One of two folding blades of a drone propeller, 762 mm across with a pitch of 267 mm, that turns clockwise seen from above. The blade swings on a steel sleeve of 15.96 mm whose axis stands 34 mm from the rotor's, between two hub bosses of 24 mm diameter that are 7.5 mm apart, with a 1 mm washer on each side. At 3,750 rpm it gives 60 N of lift and pulls outward with about 2.2 kN; in hover it turns at 2,800 rpm. It meets spray, sun and the odd rice stalk, must match its partner's weight closely, and 1,200 are needed a year.

A twisted, tapering shape needed 1,200 times a year pays for a mould. I choose nylon 6 with 30% glass for its strength and toughness, and gate it at the root.

The washers leave 5.5 mm for the root. It is a disc of 44 mm round a 16.2 mm eye, so the outward pull gives 2,200 / (27.8 × 5.5) = 14 MPa beside the eye. With lift added the neck will see more, which is to be tested.

The tip lies 347 mm from the bolt. Over the outer two thirds the twist follows the pitch: 264 mm from the rotor's axis the blade rises 9 mm over a width of 55 mm, and 2π × 264 × 9 / 55 = 271 mm. Seen from above the blade is widest, 65 mm, in the inner half, and thickness falls from 5.5 to 1.6 mm at the tip. Both edges keep a land of 0.8 mm, so that they fill. Blades are weighed and paired to 0.1 g.

The part in CadQuery (millimetres):

```python
"""Blade CW."""

import cadquery as cq

ROOT_D = 44
ROOT_H = 5.5
SLEEVE_D = 16
LAND = 0.8
GATE_X = 0.3 - ROOT_D / 2
BLADE_ROWS = [  # x from the bolt, leading edge y and z, trailing edge y and z, thickness
    (10, 19, 0, -19, 0, 5.2), (20, 20, 0, -21, 0, 5.3), (33, 21, 1, -25, -2, 5.5), (48, 22, 3, -32, -9, 5.5), (65, 23, 5, -38, -15, 5.4),
    (85, 24, 6, -40, -15, 5.2), (115, 25, 7, -40, -12, 5), (150, 25, 7, -39, -8, 4.6), (190, 24, 8, -37, -4, 4.1), (230, 22, 8, -33, -1, 3.6),
    (270, 19, 9, -29, 2, 3.1), (305, 16, 10, -24, 5, 2.6), (330, 11, 11, -19, 7, 2.2), (347, 2, 11, -14, 9, 1.6)]
CAMBER = 0.025  # of the chord; the mean line rises by this and by 0.3 of the thickness beyond the land
AIRFOIL = [(0, 0), (0.04, 0.42), (0.14, 0.82), (0.32, 1), (0.55, 0.84), (0.78, 0.47), (1, 0)]


def blade_line(side, x, y1, z1, y0, z0, thick):
    """An airfoil from its leading edge back: side 1 is its back, -1 its face, 0 its mean line. It is even at the root and cambered further out."""
    arch = min(max(x - 20, 0) / 45, 1) * 0.3 * (thick - LAND) + min(max(x - 20, 0) / 65, 1) * CAMBER * (y1 - y0)
    points = [(x, y1 + (y0 - y1) * s, z1 + (z0 - z1) * s + arch * h + side * (LAND + (thick - LAND) * h) / 2) for s, h in AIRFOIL]
    return cq.Edge.makeSpline([cq.Vector(*p) for p in points], parameters=[0, 0.06, 0.16, 0.33, 0.55, 0.78, 1])


def blade_section(*row):
    """Back and face, with a small land at both edges."""
    back, face = blade_line(1, *row), blade_line(-1, *row)
    return cq.Wire.assembleEdges([
        back,
        cq.Edge.makeLine(back.endPoint(), face.endPoint()),
        face,
        cq.Edge.makeLine(face.startPoint(), back.startPoint()),
    ])


def make_blade_ccw():
    root = (
        cq.Workplane("XZ")
        .polyline([
            (0, -ROOT_H / 2),
            (ROOT_D / 2 - 0.1, -ROOT_H / 2),
            (ROOT_D / 2, 0),
            (ROOT_D / 2 - 0.1, ROOT_H / 2),
            (0, ROOT_H / 2),
        ])
        .close()
        .revolve(360, (0, 0), (0, 1))
    )
    gate = cq.Workplane("YZ", origin=(GATE_X, 0, 0)).rect(ROOT_D, ROOT_D).extrude(-5)
    bore = cq.Workplane("XY").circle(SLEEVE_D / 2 + 0.1).extrude(ROOT_H, both=True)
    return (
        cq.Workplane(obj=cq.Solid.makeLoft([blade_section(*row) for row in BLADE_ROWS]))
        .union(root)
        .cut(gate)
        .cut(bore)
    )


result = make_blade_ccw().mirror("XZ")
```
